A gantry takes its power from a conductor rail beside its track. This part, fixed to the gantry's carriage, pulls the current collector along and also holds the two travel limit switches.

Use the carriage's fixing line as datum, 297 mm above the floor. It has four M16 threads, 35 and 85 mm to each side of the middle. The collector's tow pin is 25 mm across, sticks out square to the track, and lies in the middle, 165 mm below the line. The carriage may rise, sink or wander sideways by 10 mm against it. The switches are M18 x 1 with lock nuts, 80 mm to each side and 114 mm below the line.

Collector drag is under 100 N. One per machine, 20 a year, in weld dust.

All the neighbours lie in one upright plane and the forces are tiny, so a flat plate is enough. It is 240 x 230 x 8 mm in S235, laser-cut, then drilled and tapped in a jig.

The pin runs in an upright slot 25.6 mm wide, with end centres 20 mm apart. That gives the 10 mm of float up and down, yet only 0.6 mm of slack along the track. The pin can also slide through the plate, so sideways wander of the carriage does not load the collector.

The switches screw into the plate itself. At 1 mm pitch, 8 mm of steel gives eight turns, and the sensing distance is set by screwing before the nut is locked.

Four 17.5 mm holes take the M16 bolts. The plate ends 17 mm below the slot, and its corners are rounded to 15 mm.

The model, in CadQuery:

```python
"""Tow plate. Tows the collector by a pin in an upright slot, and carries the limit switches; the origin is level with its bolts."""

import cadquery as cq

CLEAR = {4: 4.5, 5: 5.5, 6: 6.6, 8: 9, 10: 11, 12: 13.5, 16: 17.5, 20: 22}  # ISO 273 clearance holes
CAM_Z = 183
CONDUCTOR_Z = 132
LIMIT_PITCH = 80
TOW_PIN, TOW_FLOAT = 25, 10  # the collector rides in its housing, and the carriage may rise, sink or stray so far against it
CLAW_BOLTS = 50
CLAW_BOLT_Z = 297
TOW_PLATE = (240, 230, 8)
TOW_BLOCK_Y = 60
SENSOR_D = 18


def pair(w, v=0):
    return [(-w / 2, v), (w / 2, v)]


TOW_BOLTS = [block + bolt for block, _ in pair(2 * TOW_BLOCK_Y) for bolt, _ in pair(CLAW_BOLTS)]

plate = (
    cq.Workplane("XY")
    .box(*TOW_PLATE, centered=(True, True, False))
    .translate((0, 25 - TOW_PLATE[1] / 2, 0))
    .edges("|Z")
    .fillet(15)
    .faces(">Z")
    .workplane(origin=(0, 0, 0))
    .pushPoints([(y, 0) for y in TOW_BOLTS])
    .hole(CLEAR[16])
    .pushPoints([(0, CONDUCTOR_Z - CLAW_BOLT_Z)])
    .slot2D(2 * TOW_FLOAT + TOW_PIN + 0.6, TOW_PIN + 0.6, 90)
    .cutThruAll()
    .pushPoints(pair(2 * LIMIT_PITCH, CAM_Z - CLAW_BOLT_Z))
    .hole(SENSOR_D)
)

result = plate
```
